- Two of these, inside a hollow plastic ball, clamp it to the neck of a robot; 60 a year.
- The only way in is the ball's 44 mm round mouth.
- Datum: centre of the mouth, on the inside face of the wall. The wall is 3 mm thick and flat inside out to 63.8 mm diameter.
- The neck's pilot, 43.6 mm across with a 20 mm cable bore, fills the mouth and ends level with the datum face.
- The ball's outer flat stands on a rubber gasket on the neck's flange, both 60 mm across. The gasket is 4 mm thick, and is squeezed to 3.2 mm when the halves land on the pilot.
- Four M4 screws come up through the pilot on a 35 mm circle, at 45 degrees to the line between the halves.
- Four M3 screws come up through the ball's wall on a 54 mm circle, at the same angles. They must hold the halves in place while the neck is off.
- Load: 50 N sideways at the ball's centre, 146.5 mm above its outer flat.

A whole ring wide enough to grip the wall can't pass the mouth, so it is split. Each half is 29 mm wide and 62 mm long and goes in on end. The outside diameter is 62 mm, just inside the flat, and overlaps the wall by 9 mm all round. The halves lie 4 mm apart, and the 24 mm bore stays clear of the cable opening.

Nobody can hold a nut inside the ball, so the halves carry the threads: two M4 and two M3 each. I cut them from 4.76 mm 6061-T6 plate, which gives M4 nearly seven turns.

The side load makes 50 × 146.5 = 7.3 N m. The ball tips over the flange's rim, 30 mm from the centre. If one half takes it all at its outer edge, 31 mm out on the other side, the wall lifts it with 7325 / 61 = 120 N. The half pries on its straight edge, 2 mm from the centre, so its two M4 screws, 12.4 mm out, pull with 120 × 29 / 10.4 = about 335 N together. The gasket pulls harder. Solid rubber of medium hardness, squeezed by a fifth, presses with up to about 2 MPa. On the 1300 mm² between mouth and rim that is 2600 N, or 1300 N on each half, on average 16.7 mm from the centre. It adds 1300 × 14.7 / 10.4 = about 1840 N, so each M4 screw pulls with up to 1.1 kN, under a third of what even a stainless A2-70 one bears before it yields. Of the gasket's push, 890 N lies beyond the line of the M4 holes, on average by 9.1 mm. With the side load, the plate there, with a section modulus of 184 mm³, sees (890 × 9.1 + 120 × 18.6) / 184 = 56 MPa, about a quarter of 6061-T6's yield strength. The halves land on the pilot, so tightening can't crush the plastic. The corners at the split are rounded to 2 mm, which helps them past the mouth.

The part in FreeCAD (millimetres):

```python
"""Clamp half. Held by its inner edge through the open mouth, it is fixed in the ball by two keeper screws, and stays there when the neck comes off."""

import math

import FreeCAD as App
import Part
from FreeCAD import Vector

PLATE = 4.76
NECK_PCD = 35
CLAMP_BORE = 24
CLAMP_D = 62
KEEPER_PCD = 54


def circle_of(pcd, count=4, start=45):
    angles = [math.radians(start + 360 * k / count) for k in range(count)]
    return [(pcd / 2 * math.cos(a), pcd / 2 * math.sin(a)) for a in angles]


def disc(d, z0, z1, at=((0, 0),)):
    """A round boss or bore between two heights."""
    return [Part.makeCylinder(d / 2, abs(z1 - z0), Vector(x, y, min(z0, z1))) for x, y in at]


x0 = 2
r_out = CLAMP_D / 2
r_in = CLAMP_BORE / 2
y_out = math.sqrt(r_out**2 - x0**2)
y_in = math.sqrt(r_in**2 - x0**2)

outline = Part.Wire([
    Part.Arc(Vector(x0, -y_out, 0), Vector(r_out, 0, 0), Vector(x0, y_out, 0)).toShape(),
    Part.LineSegment(Vector(x0, y_out, 0), Vector(x0, y_in, 0)).toShape(),
    Part.Arc(Vector(x0, y_in, 0), Vector(r_in, 0, 0), Vector(x0, -y_in, 0)).toShape(),
    Part.LineSegment(Vector(x0, -y_in, 0), Vector(x0, -y_out, 0)).toShape(),
])
half = Part.Face(outline).extrude(Vector(0, 0, PLATE))

# the four upright edges at the split
corners = [e for e in half.Edges
           if abs(e.CenterOfMass.x - x0) < 1e-4 and abs(e.CenterOfMass.z - PLATE / 2) < 1e-4]
half = half.makeFillet(2, corners)

half = half.cut(disc(4, 0, PLATE, circle_of(NECK_PCD)))
half = half.cut(disc(3, 0, PLATE, circle_of(KEEPER_PCD)))

result = half
Part.show(result)
```
